Robot arm sections meet face to face, and a two-part clamp has to pull them together. You are designing one half; 500 a year are needed.

Datum: centre of the joint, in the mating plane. Each section ends in a lip 99 mm across and 2.6 mm thick at its edge. Behind it a 15° flank falls to a 93 mm neck. The sections' shoulders leave 13 mm of width for the clamp, 6.5 on each side. A thin rubber ring is later stretched over it, so the closed clamp may be at most 117 mm across and nothing may stand out from it.

The worst joint sees 150 N m of drive torque, 200 N m when its brake catches the moving arm and the brake's clutch slips, and 350 N m of tilting in a hard stop. Dowels only locate the sections; friction must carry the torque. Service staff open the clamp from outside with a hex key.

A V groove turns screw tension into axial force. An M3 screw at 1.5 N m pulls about 2.5 kN. With 15° flanks and a friction of 0.15 the lips are pressed together with π × 2.5 / tan 23.5° = 18 kN. The faces then hold about 120 N m and the flanks about as much again, against the brake's 200: only a fifth to spare. The faces just stay closed at 350 N m of tilting. These figures need a test.

The groove is turned in a 7075-T6 ring, 116 mm outside and 12 mm wide, which is then halved. Its floor clears the lips by 0.2 mm and the halves stay 1 mm apart, so only the flanks bear.

Each half has a clearance hole at one end and a thread at the other. Both halves are therefore the same part, closed by two screws. The heads sit in slots that open outward, below the surface that the rubber ring covers.

The model, in CadQuery:

```python
"""Large clamp half."""

import math
import cadquery as cq

EDGE = 0.3  # lead-in on turned corners
FLANK = 15
CLAMP_GAP = 0.5
RING_WALL = 1.5
r, neck, lip, tip = 59, 46.5, 49.5, 2.6
screw, screw_r, seat, length = 3, 53.4, 8.5, 16
PITCH = 0.5
TAP_DRILL = 2.5
CLEARANCE = 3.4
COUNTERBORE = 6
DRILL_POINT = 140

inner, outer, half, floor = neck + 0.4, r + 0.5 - RING_WALL, 6.5 - 0.5, lip + 0.2


def flank(r):
    return tip + (lip - r) * math.tan(math.radians(FLANK))


# Half of the ring's section, from (r, z) points
clamp_profile = [
    (inner + EDGE, -half),
    (outer - EDGE, -half),
    (outer, -half + EDGE),
    (outer, half - EDGE),
    (outer - EDGE, half),
    (inner + EDGE, half),
    (inner, half - EDGE),
    (inner, flank(inner)),
    (floor, flank(floor)),
    (floor, -flank(floor)),
    (inner, -flank(inner)),
    (inner, -half + EDGE),
]

ring = cq.Workplane("XZ").polyline(clamp_profile).close().revolve(360, (0, 0, 0), (0, 1, 0))
below = cq.Workplane("XY").box(2 * r, r + CLAMP_GAP, 4 * half).translate((0, (CLAMP_GAP - r) / 2, 0))

# Screw seat, open to the outside, and the clearance hole below it
screw_seat = (
    cq.Workplane("XZ", origin=(screw_r + 5, seat, 0))
    .slot2D(10 + COUNTERBORE, COUNTERBORE)
    .extrude(-r)
)
clearance = cq.Workplane("XZ", origin=(screw_r, seat, 0)).circle(CLEARANCE / 2).extrude(seat)

# Tapped hole with its pilot drill
depth = length - seat + 0.5
pilot_depth = depth + 2 * PITCH
point = TAP_DRILL / 2 / math.tan(math.radians(DRILL_POINT / 2))
tapped = (
    cq.Workplane("XY", origin=(-screw_r, CLAMP_GAP, 0))
    .polyline([
        (0, 0),
        (screw / 2, 0),
        (screw / 2, depth),
        (TAP_DRILL / 2, depth),
        (TAP_DRILL / 2, pilot_depth),
        (0, pilot_depth + point),
    ])
    .close()
    .revolve(360, (0, 0, 0), (0, 1, 0))
)

result = ring.cut(below).cut(screw_seat).cut(clearance).cut(tapped)
```
